An air cylinder pushes this part 40 mm and back, 50 times a minute over two shifts, to carry one upright steel sleeve, 10 mm in diameter and 20 mm long, from a feed tube to a drop hole while the next one waits. With the feed tube's axis as datum, its bore is 12 mm and the drop hole lies 40 mm ahead; the dry channel is 18.2 mm wide and 19.85 mm high, with a groove in its roof 13 mm wide and 0.7 mm deep for the sleeve's top. The rod lies 9.85 mm above the channel's floor and can't turn; drawn in, its 8 mm shoulder stands 47 mm behind the datum with 12 mm of M6 thread ahead of it, it pushes with 120 N, and 100 of these parts are needed a year.

It runs dry against metal some 12 million times a year, so it is milled from acetal, which slides without oil.

A 12 mm hole with a 1 mm lead-in takes the sleeve, which stands on the channel's floor. The slide is 19.6 mm high, 0.4 mm less than a sleeve, so it passes under the next one. Its body reaches 47 mm behind the hole. Pushed out, it still covers the feed tube's bore, with 1 mm over.

Since the rod can't turn, it can't be screwed in. A slot and a pocket, both open below, let the slide drop over the thread. A 6 mm web then sits between the rod's shoulder and two thin nuts locked together. The shoulder bears on only about 8 mm² beside the slot, so 120 N makes some 14 MPa, which acetal carries. The pocket stops 3.5 mm below the top, which stays whole to hold up the waiting sleeves.

The model, in CadQuery:

```python
"""Escapement slide. The rod can't turn, so the slide drops over it, between its shoulder and two nuts that are locked together."""

import cadquery as cq

PART_L = 20
TUBE_BORE = 12
LEAD_IN = 1
SLIDE_X0, SLIDE_X1, SLIDE_W, SLIDE_H, ROD_THREAD = -47, 9, 18, PART_L - 0.4, 12
ROD_NUT_H, ROD_SLOT, NUT_ROOM, NUT_ROOM_R = 3, 6.2, (8, 14.4, 6.3), 2.2  # the room's length, width and height over the rod's axis
SLIDE_WEB = ROD_THREAD - 2 * ROD_NUT_H


def coupling_pockets():
    """The slot for the rod's thread and the room for its nuts: each plan lies at its roof."""
    length, width, roof = NUT_ROOM
    pockets = []
    for x, size, z in ((-ROD_SLOT, (SLIDE_WEB + 2 * ROD_SLOT, ROD_SLOT), ROD_SLOT / 2 + 0.2), (SLIDE_WEB, (length, width), roof)):
        pockets.append(
            cq.Workplane("XY", origin=(SLIDE_X0 + x + size[0] / 2, 0, z))
            .rect(*size)
            .extrude(-SLIDE_H)
            .edges("|Z")
            .fillet(NUT_ROOM_R)
        )
    return pockets


slide = (
    cq.Workplane("XY", origin=(SLIDE_X0, 0, 0))
    .box(SLIDE_X1 - SLIDE_X0, SLIDE_W, SLIDE_H, centered=(False, True, True))
    .edges("|Z")
    .fillet(3)
    .faces(">Z")
    .workplane(origin=(0, 0, 0))
    .cskHole(TUBE_BORE, TUBE_BORE + 2 * LEAD_IN, 90)
)
for pocket in coupling_pockets():  # rod thread M6
    slide = slide.cut(pocket)

result = slide
```
